Each driven wheel of a patrol robot has an axle in two sealed ball bearings, 25 x 52 x 15, which share one 51.98 mm bore. Their facing sides must stay 8 mm apart. Design the piece that keeps the outer rings at that distance. The inner rings and the 25 mm axle turn inside it, and the bearings' seals must stay free. When the wheel scrubs sideways, up to 260 N passes from one outer ring to the other through this piece, in either direction. The space is closed by a shaft seal. There are two such wheels on a robot, so 400 pieces a year.

A plain ring does this job. Its length is the given 8 mm, and its ends must be square, since they set how the bearings line up. I turn it from 6061 tube, part it off and face it to length.

The outside is 51.9 mm, which slides into the 51.98 bore and keeps the ring centred. The bore is 46 mm, so it touches only the outermost 3 mm of each bearing and stays clear of seals and inner rings. Chamfers of 0.3 mm leave an end face of about 360 mm². The bearings' own corners are rounded by 1 mm, so about 260 mm² of it touches, and 260 N presses with 1 MPa, which is little for 6061. Steel would add weight and nothing else.

The model, in CadQuery:

```python
"""Axle spacer."""

import cadquery as cq

AXLE_D = 25
AXLE_BEARING = (AXLE_D, 52, 15)  # 6205
AXLE_SEATS = (8, 31)


def ring(inside, outside, start, end, edge=0):
    body = cq.Workplane("XY", origin=(0, 0, start)).circle(outside / 2).circle(inside / 2).extrude(end - start)
    return body.faces("|Z").edges().chamfer(edge) if edge else body


def make_axle_spacer():
    return ring(46, AXLE_BEARING[1] - 0.1, 0, AXLE_SEATS[1] - AXLE_SEATS[0] - AXLE_BEARING[2], 0.3)


result = make_axle_spacer()
```
